Two live brass terminal bars have to be held, insulated, along the end wall of a distribution enclosure. Datum: middle of the seating plane; X along the wall, Y toward it, Z to the front, in mm.
- Seats: four post tops at X ±32 and ±120, Y 0, with pilots for 3.5 screws (heads 6.6); also the end wall's rim, Y 6.5 to 8.9.
- Bars: 64 × 8 × 12 high, centred at X ±76, Y 0, pressed in from the front without tools. Wires enter from −Y. Their mouths start 1.2 above the bar's underside and lie within 28 of its middle; the highest wire axis is 5 up.
- Cores pass right through and must not stick out behind.
- Loads on a bar: 100 N wire pull, 100 N screwdriver push, 50 N outward, 2 N m tightening.
- Room: X ±129, Y −10 to 8.8, Z up to 20.
- 6.3 from bars to screws.
- Glow wire 960 °C; 120,000 a year.

Live metal and a 960 °C glow wire call for flame-retardant polycarbonate, which also bends enough for snap hooks. It is injection moulded as a 2 mm strip, 256 × 15 mm, lying on the posts and the rim.

A 14 mm back wall stops the cores and stiffens the strip. A 100 N push midway between posts gives 100 × 88 / 4 = 2,200 N mm, about 17 MPa.

In front, a 1.2 mm lip stays below the wire mouths. Guides at the bar ends rise to 6 mm, above the highest wire axis, so a pull can't tip the bar over the lip. With the back wall they also take the tightening torque: 2,000 / 60 = 33 N at each end.

A hook at each end bites 1.25 mm over the bar. Its 1.8 mm root strains about 1.5 × 1.8 × 1.25 / 12.15² = 2.3 % as the bar snaps in. Openings under the barbs let the core form them, so the mould needs no slides. Screw heads stay 8.7 mm from the bars.

The part in build123d (millimetres):

```python
"""Terminal carrier."""

from math import radians, tan
from build123d import *

SIDES = (-1, 1)
RIB_DRAFT = 0.5
FIT, STEP = 0.3, 0.1  # play between mouldings, and the step where two parts of a mould meet
SCREW_HOLE = 4
BAR_L = 64
BAR_W = 8
BAR_H = 12
CARRIER_L = 256
CARRIER_W = 15
CARRIER_T = 2
CARRIER_SCREW_XS = (32, 120)
CARRIER_BACK = 8.5  # from the bars' axis to the edge that lies on the rim of the base
BAR_X, BAR_PLAY = sum(CARRIER_SCREW_XS) / 2, FIT / 2
BACK_H, LIP_H, GUIDE_L, GUIDE_H = 14, 1.2, 7, 6
HOOK_L, HOOK_W, ARM_T, BARB, BARB_L, RELIEF_L = BAR_H + BAR_PLAY, 6, 1.6, 1.4, 3, 3
QUADRANTS = [(a, b) for b in (1, -1) for a in SIDES]
HOOKS = [Location((a * BAR_X - b * (BAR_L / 2 + BAR_PLAY), 0, CARRIER_T), (0, 0, 90 - 90 * b)) for a, b in QUADRANTS]


def block(length, width, z_tip, z_root, draft=RIB_DRAFT, corner=0, edge=0):
    """A drafted block, length x width at z_tip, that widens toward z_root; its corners and its tip's edges may be rounded."""
    rise = abs(z_tip - z_root)
    grow = 2 * rise * tan(radians(draft))
    root = Plane((0, 0, z_root), (1, 0, 0), (0, 0, z_tip - z_root))
    with BuildPart() as part:
        with BuildSketch(root):
            Rectangle(length + grow, width + grow)
        extrude(amount=rise, taper=draft)
        if corner:
            fillet(part.edges().group_by(Axis.Z)[1], corner)
        if edge:
            fillet(part.faces().sort_by(Axis(root.origin, root.z_dir))[-1].edges(), edge)
    return part.part


def peg(d, z_tip, z_root, draft=RIB_DRAFT):
    """A drafted round, d across at z_tip, that widens toward z_root."""
    rise = abs(z_tip - z_root)
    return Solid.make_cone(d / 2 + rise * tan(radians(draft)), d / 2, rise, Plane((0, 0, z_root), z_dir=(0, 0, z_tip - z_root)))


def hook():
    """An arm up Z with its face on x = 0, and a barb toward +X with a lead-in."""
    tip = HOOK_L + BARB_L
    with BuildPart() as part:
        with BuildSketch(Plane.XZ):
            Polygon((0, 0), (0, HOOK_L), (BARB, HOOK_L), (BARB, HOOK_L + 0.5), (-FIT, tip), (FIT - ARM_T, tip), (-ARM_T - FIT, 0), align=None)
        extrude(amount=HOOK_W, both=True)
        add(block(4 * ARM_T, HOOK_W - FIT, tip, 0), mode=Mode.INTERSECT)
    return part.part


def barb_reliefs():
    """The ways through the carrier by which the undersides of its barbs are moulded."""
    return [place * Pos(RELIEF_L / 2, 0) * block(RELIEF_L, HOOK_W + STEP, HOOK_L, -CARRIER_T) for place in HOOKS]


wall_y = BAR_W / 2 + BAR_PLAY + STEP + CARRIER_T / 2
with BuildPart() as carrier:
    with Locations((0, CARRIER_BACK - CARRIER_W / 2)):
        add(block(CARRIER_L, CARRIER_W, CARRIER_T, 0))

    # A back wall that stops the wires' ends, and a lip under their mouths that takes their pull
    for y, height in ((wall_y, BACK_H), (-wall_y, LIP_H)):
        with Locations((0, y, CARRIER_T)):
            add(block(CARRIER_L - 1, CARRIER_T, height, 0))

    # Each end of a bar lies under a hook, and behind a guide that takes the screwdriver's torque
    with Locations(*HOOKS):
        add(hook())
    with Locations(*[(place.position.X, -wall_y, CARRIER_T + LIP_H) for place in HOOKS]):
        add(block(GUIDE_L, CARRIER_T - STEP, GUIDE_H - LIP_H, 0))
    add(barb_reliefs(), mode=Mode.SUBTRACT)
    with Locations(*[(side * x, 0) for x in CARRIER_SCREW_XS for side in SIDES]):
        add(peg(SCREW_HOLE, 0, CARRIER_T), mode=Mode.SUBTRACT)

result = carrier.part
```
